- Lets a welding gun of 0.8 kg, cable included, hang from a hook, and folds out of the way when the gun is in its machine.
- Datum: the cross axis through two blind holes in the gun's housing, measured from the gun's centre line.
- Holes: 2.16 mm, one in each side, floors 7.8 mm from the centre line and mouths at about 14 mm.
- Above the axis: a cable collar 18 mm across and 17 mm high, then the 7.5 mm cable.
- Folded toward the machine's column it passes round a nub on the housing that reaches 27 mm out. The next machine part is 85 mm away.
- It should stay where it is put.
- It is fitted by hand after the housing is closed.
- Yearly need: 1,000.

The ends have to be spread over the housing by 8 mm in all and then spring back into blind holes. That calls for spring steel, so the hanger is one piece of 301 wire, bent to a bow.

The wire is 2.2 mm, only 0.04 mm larger than the holes. A moulded hole can vary by more than that, so a bow bent only as it sits, through 180°, may flop. The bow is therefore bent 4° further, through 184°, and the model below shows it loose, with this extra bend. Each end then wants to stand 1.2 mm further in and presses on its hole's floor with about 5 N. That gives about 2 N·mm of friction against the 0.7 N·mm of the hanger's own weight, and holds the bow at any angle. With 8 N at the middle of the 35 mm span, the bending is 8 × 35 / 4 = 70 N·mm, or 67 MPa, so the hanging gun hardly strains the wire. Fitting strains it far more. With the extra bend, spreading both ends at once takes 7.1 mm a side and about 1,600 MPa, which would leave the bow bent open. So one end goes into its hole first, and the other is then pulled over the housing. That opens the bow by 8 mm in all and takes 23 N: 23 × 41 = 940 N·mm, or about 900 MPa, where spring-hard 301 wire yields from roughly 1,200 MPa.

With a 180° bow, each end would reach in to 8.1 mm from the centre line, 0.3 mm short of the hole's floor; the extra bend closes that gap. Loose, the ends reach in to 6.9 mm, and the floors hold them at 7.8 mm. The bends have a radius of 4.4 mm and bring the legs, once fitted, to about 35 mm apart, clear of the housing's sides.

The bow reaches 41 mm from the axis. Folded, it leaves about 13 mm between wire and nub, enough to hook a finger in; raised, it comes to rest against the cable, well above the collar.

The part in build123d (millimetres):

```python
"""Hanger, drawn loose. In the housing its ends are spread and its legs stand almost parallel."""

from build123d import *

HANGER_WIRE = 2.2
HANGER_HALF = 17.5
HANGER_L = 41
HANGER_R = 4.4
HANGER_END = 5
HANGER_FREE = 4  # degrees by which the bow is bent further than it sits, so that its legs pinch the housing

radius = HANGER_HALF * 180 / (180 + HANGER_FREE)  # the bow's wire keeps its length
end, bow = radius - HANGER_R - HANGER_END, HANGER_HALF - HANGER_L
centre, leg = Vector(radius - HANGER_L, 0, 0), [(-bow, end), (-bow, radius), (0, radius)]
# Each leg, from its end to the bow, is turned in about the bow's centre by half the extra bend
near, far = ([centre + Vector(x, s * y, 0).rotate(Axis.Z, -s * HANGER_FREE / 2) for x, y in leg] for s in (-1, 1))
with BuildPart() as hanger:
    with BuildLine() as path:
        FilletPolyline(*near, radius=HANGER_R)
        ThreePointArc(near[-1], (-HANGER_L, 0), far[-1])
        FilletPolyline(*reversed(far), radius=HANGER_R)
    with BuildSketch(Plane(origin=near[0], z_dir=near[1] - near[0])):
        Circle(HANGER_WIRE / 2)
    sweep(path=path.wire())

result = hanger.part
```
